This shaft joins the brake, motor and planetary gear of a wheelchair's drive wheel; 3,000 are needed a year. Measured outward from the inboard face of the motor's end shield, bearings of 12 mm bore sit at 0 to 8 and 47 to 55 mm, a rotor of 16 mm bore at 16 to 42 mm, a sun gear at 90 to 103 mm with a 6 mm bore and a flat 2.5 mm from the axis, and a brake disc at -17 to -4 mm with a 10 mm bore and a flat 4 mm from the axis. To brake, the disc slides outward along the shaft to a friction face at -3 mm. The shaft ends inside an 11 mm hole in the brake from -29 to -18 mm, passes through a 14 mm hole from 56 to 86 mm, and carries up to 6 N m at 1,000 rpm in a closed housing.

The gear end decides the material. At 5.96 mm diameter, 6 N m gives 6,000 / 41.6 = 144 MPa in torsion, and somewhat more where the flat takes off 0.5 mm. I choose hardened and tempered 42CrMo4.

The thickest step lies in the middle: 16.04 mm, so the rotor is pressed on with 0.04 mm of interference. Its ends, at 8 and 47 mm, are the shoulders for both bearings, whose seats are 12.01 mm. From there the shaft steps down both ways, to 10 mm for the brake disc and to 11 mm through the 14 mm hole. Every part can therefore be fitted from its own end.

That shape is turned from both ends. The two flats face the same way, so they are milled in one set-up. The brake's flat runs out to the shaft's end, which lets the disc slide on. Its other end lies at -1 mm. A flat that stops at -4 mm, flush with the disc, keeps it from sliding the last 1 mm to its friction face. The brake's springs then press it against the end of the flat, so that only one of its two sides grips: the brake holds about 6 / 2 = 3 N m instead of 6, and its springs push on the shaft's bearings. With the flat run on to -1 mm, the disc reaches its friction face at -3 mm and has 2 mm left for wear.

The model, in FreeCAD:

```python
"""Rotor shaft along z, which points outward; the inboard face of the motor's end shield lies at z = 170."""

import FreeCAD as App
import Part
from FreeCAD import Vector


def make_shaft(steps, chamfer=0.5):
    """A shaft of steps (diameter, from, to), with a lead-in at each end."""
    cylinders = [Part.makeCylinder(d / 2, b - a, Vector(0, 0, a)) for d, a, b in steps]
    shaft = cylinders[0].multiFuse(cylinders[1:]).removeSplitter()
    ends = (steps[0][1], steps[-1][2])
    rims = [e for e in shaft.Edges if any(abs(e.CenterOfMass.z - z) < 1e-3 for z in ends)]
    return shaft.makeChamfer(chamfer, rims)


PLATE_IN, PLATE_OUT = 170, 178
ROTOR_SHAFT = [(10, 142, PLATE_IN), (12.01, PLATE_IN, PLATE_OUT), (16.04, PLATE_OUT, 217), (12.01, 217, 225), (11, 225, 260), (5.96, 260, 273)]
SHAFT_FLAT, SUN_FLAT = (4, 142, 169), (2.48, 260, 273)  # for the brake disc, which slides out to 167 and further as it wears, and the sun gear


def make_rotor_shaft():
    shaft = make_shaft(ROTOR_SHAFT)
    for high, start, end in (SHAFT_FLAT, SUN_FLAT):
        shaft = shaft.cut(Part.makeBox(9 - high, 18, end - start, Vector(high, -9, start)))
    return shaft.removeSplitter()


result = make_rotor_shaft()
Part.show(result)
```
